- Drives one rubber track of a slope mower.
- Datum: shaft axis and the track's centre plane; outward is positive.
- Track: 60 mm pitch, with its cords 5 mm outside the running face. Drive pockets are 32 mm long, 20 wide and 12.5 deep. Guide horns stand 26 mm apart and 25 high.
- Travel of 4 km/h at 102 rpm.
- Shaft: 22 mm, with a 6 × 6 × 36 parallel key. Its shoulder is at −32 and its end at +8.
- A flanged stub, clamped by the shaft's end screw, bears on the outer end at +14 and enters the bore by 5 mm.
- Torque: 63 Nm continuous, 125 Nm peak, both ways.
- Mud and wet grass must not pack in it.
- 1,000 a year.

Speed and pitch set the size: 4 km/h at 102 rpm is about 655 mm a turn, so 11 teeth. The cords then run at 11 × 60 / 2π = 105 mm radius, and the rim is 100.

The key is the hardest-worked spot. At peak torque it presses 125 / 0.011 = 11.4 kN on about 75 mm² of keyway, or 150 MPa. Ductile iron takes this and the shocks of reversing.

It is sand-cast. The teeth stay as cast, since a rubber track forgives their tolerance. They are 11 high, 11 wide at the tip, and enter the pockets with room to spare. The body is 18 wide, 4 mm clear of each row of horns.

Four windows let mud out and leave spokes 26 wide. The web is sunk 3 mm round each window, which saves iron and leaves a rib on each spoke. Draft is 3 degrees, and on the hub about 4 at the inner end and 8 at the outer.

Only the hub, 46 long, is machined: faced, bored and broached.

The part in build123d (millimetres):

```python
"""Sprocket."""

import math
from build123d import *

def tan(degrees):
    return math.tan(math.radians(degrees))


DRAFT = 3
SPROCKET_R = 100
TOOTH_H = 11
TEETH = 11
SPROCKET_W, SPROCKET_RIM, SPOKE_W, SPROCKET_HUB_D, SPROCKET_HUB = 18, 20, 26, 56, (-32, 14)
WEB_LEDGE, WEB_SINK = 5, 3  # the web is sunk round each window, which leaves a rib on each spoke
DRIVE_SHAFT_D, DRIVE_KEY = 22, (6, 6, 36)  # DIN 6885 key


def rounded(corners):
    """A face through corners (x, y) or (x, y, radius)."""
    with BuildSketch() as face:
        points = [c[:2] for c in corners]
        area = sum(a[0] * b[1] - b[0] * a[1] for a, b in zip(points, points[1:] + points[:1]))
        Polygon(*(points if area > 0 else points[::-1]), align=None)
        for x, y, radius in (c for c in corners if len(c) > 2):
            fillet(face.vertices().sort_by_distance((x, y, 0))[0], radius)
    return face.sketch


def keyway_top(shaft, key):
    """Floor of a hub's keyway, from the axis (DIN 6885)."""
    return shaft / 2 + {5: 2.3, 6: 2.8, 8: 3.3}[key[0]]


def turned(profile):
    """A solid of revolution about z from corners (r, z) or (r, z, radius)."""
    with BuildPart() as piece:
        with BuildSketch(Plane.XZ):
            add(rounded(profile))
        revolve(axis=Axis.Z)
    return piece.part


def sprocket_window(grow):
    """The face between two spokes, so much larger than the window."""
    rim = SPROCKET_R - SPROCKET_RIM + grow
    with BuildSketch() as window:
        Circle(rim)
        Circle(SPROCKET_HUB_D / 2 + 14 - grow, mode=Mode.SUBTRACT)
        with Locations((SPOKE_W / 2 - grow, SPOKE_W / 2 - grow)):
            Rectangle(rim, rim, align=Align.MIN, mode=Mode.INTERSECT)
        fillet(window.vertices(), 8 + grow)
    return window.face()


def sprocket_casting(stock=0):
    """The sprocket as cast, with so much stock on the ends of its hub."""
    half, tip = SPROCKET_W / 2, SPROCKET_R + TOOTH_H
    with BuildSketch() as outline:
        Circle(SPROCKET_R)
        with PolarLocations(0, TEETH):
            Polygon((SPROCKET_R - 4, -13.5), (tip, -5.5), (tip, 5.5), (SPROCKET_R - 4, 13.5), align=None)
    with BuildPart() as casting:
        extrude(outline.sketch, amount=half, taper=DRAFT)
        with PolarLocations(0, 4):
            add(Solid.extrude_taper(sprocket_window(0), (0, 0, half), -DRAFT), mode=Mode.SUBTRACT)
        with Locations((0, 0, half - WEB_SINK)):
            with PolarLocations(0, 4):
                add(Solid.extrude_taper(sprocket_window(WEB_LEDGE), (0, 0, WEB_SINK), -45), mode=Mode.SUBTRACT)
        mirror(about=Plane.XY)
        low, high, hub = SPROCKET_HUB[0] - stock, SPROCKET_HUB[1] + stock, SPROCKET_HUB_D / 2
        add(turned([(0, low), (hub + low * tan(DRAFT), low), (hub, -half, 3), (hub + 5, -half), (hub + 5, half), (hub, half, 3), (hub - high * tan(DRAFT), high), (0, high)]))
    return casting.part


with BuildPart() as sprocket:
    add(sprocket_casting())
    (low, high), bore = SPROCKET_HUB, DRIVE_SHAFT_D / 2
    add(turned([(0, low), (bore + 0.5, low), (bore, low + 0.5), (bore, high - 0.5), (bore + 0.5, high), (0, high)]), mode=Mode.SUBTRACT)
    Box(keyway_top(DRIVE_SHAFT_D, DRIVE_KEY), DRIVE_KEY[0], 4 * SPROCKET_W, align=(Align.MIN, Align.CENTER, Align.CENTER), mode=Mode.SUBTRACT)

result = sprocket.part
```
